The dust-bin lid of a robot vacuum cleaner swings through 100° on two moulded pins, and a keeper under the top shell has to carry each pin; that makes 200,000 keepers a year. Take the centre of the shell's screw boss as datum, with z up into the shell: the boss is 5 mm across, faces down at z 0 and takes a 2.2 mm thread-forming screw from below. The pin is 3.9 to 4 mm thick, lies along y at z 4 and reaches from y -8, where the lid's arm turns, to y -4, while a rib of the shell closes the space above it at z 6.15. The lid is put into the shell before the keeper, and a hand pulls it with up to 8 N at its free edge, 64 mm from the pins' axis. When the lid is fully open, its arms stop against the underside of the shell 12 mm from that axis, so a pull past the stop presses the pins down with 8 × 64 / 12 = 43 N, all of which may fall on one pin.

The pin is already in place when the keeper arrives from below, so the bearing is a saddle open at the top. Its slot is 4.2 mm wide with a round bottom centred at z 4, and the shell's rib closes it.

I mould it in acetal, which lets the pin turn without grease. With the slot open upward and the screw hole parallel to it, two plain mould halves are enough.

The plate is 7.8 x 11.1 mm and 3 mm thick. It ends at y -7.7, 0.3 mm short of the lid's turning arm. The saddle block covers y -7.6 to -4, which leaves over 1 mm to the boss, and has 1.6 mm of wall on each side of the slot. With the lid pulled against its stop, the pin presses 5.8 mm from the screw: 43 × 5.8 = 249 N mm. Across the 2.4 mm hole the plate's section modulus is 8.1 mm³, so the stress is about 31 MPa, about half of acetal's yield stress.

The part in build123d (millimetres):

```python
"""Hinge keeper. Its origin is the screw's seat on the shell; the saddle lies toward -y."""

import math
from build123d import *

DRAFT = 1
RIB_DRAFT = 0.6
SMALL_HOLE = 2.4
HINGE_Z = 61
HINGE_PIN = 4
NECK_Y = 2
NECK_W = 9
KEEPER_Y, KEEPER_Z, KEEPER_T = 19, 57, 3
CUT = Mode.SUBTRACT


def slope(angle):
    return math.tan(math.radians(angle))


def taper(sketch, z0, z1, draft=RIB_DRAFT, mode=Mode.ADD):
    """The sketch, drawn at z0 and extruded to z1, shrinking by the draft."""
    solids = [Solid.extrude_taper(f if f.normal_at().Z > 0 else -f, (0, 0, abs(z1 - z0)), draft) for f in sketch.faces()]
    add([(s if s.center().Z * (z1 - z0) > 0 else s.mirror(Plane.XY)).translate((0, 0, z0)) for s in solids], mode=mode)


def rib(x0, x1, y0, y1, root, tip, draft=RIB_DRAFT, mode=Mode.ADD):
    """A drafted block from its root to its tip, where it has the given sizes."""
    grow = 2 * abs(tip - root) * slope(draft)
    taper(Face.make_rect(abs(x1 - x0) + grow, abs(y1 - y0) + grow).translate(((x0 + x1) / 2, (y0 + y1) / 2, 0)), root, tip, draft, mode)


def post(d, root, tip, draft=RIB_DRAFT, mode=Mode.ADD):
    """A round post or cored hole from its root to its tip, where it is d across."""
    plane = Plane((0, 0, root), x_dir=(1, 0, 0), z_dir=(0, 0, tip - root))
    high = abs(tip - root)
    add(Solid.make_cone(d / 2 + high * slope(draft), d / 2, high, plane) if draft else Solid.make_cylinder(d / 2, high, plane), mode=mode)


def bore(d, mouth, end, lead=0.3):
    """A parallel hole with a lead-in at its mouth."""
    post(d, mouth, end, 0, CUT)
    if lead:
        post(d, mouth, mouth + math.copysign(lead, end - mouth), 45, CUT)


def rounded(length, width, radius, at=(0, 0)):
    with BuildSketch() as outline:
        with Locations(at):
            RectangleRounded(length, width, radius)
    return outline.sketch


saddle, axis = NECK_Y + NECK_W + 0.3 - KEEPER_Y, HINGE_Z - KEEPER_Z
with BuildPart() as keeper:
    taper(rounded(7.8, 3.4 - saddle, 1, (0, (3.4 + saddle) / 2)), 0, -KEEPER_T, DRAFT)
    rib(-3.7, 3.7, saddle + 0.1, saddle + 3.7, 0, axis + 1.4)
    with BuildSketch(Plane.XZ.offset(-saddle + 1)):
        with Locations((0, axis + 2)):
            SlotCenterToCenter(4, HINGE_PIN + 0.2, rotation=90)
    extrude(amount=-7, mode=CUT)
    bore(SMALL_HOLE, -KEEPER_T, 0, 0)

result = keeper.part
```
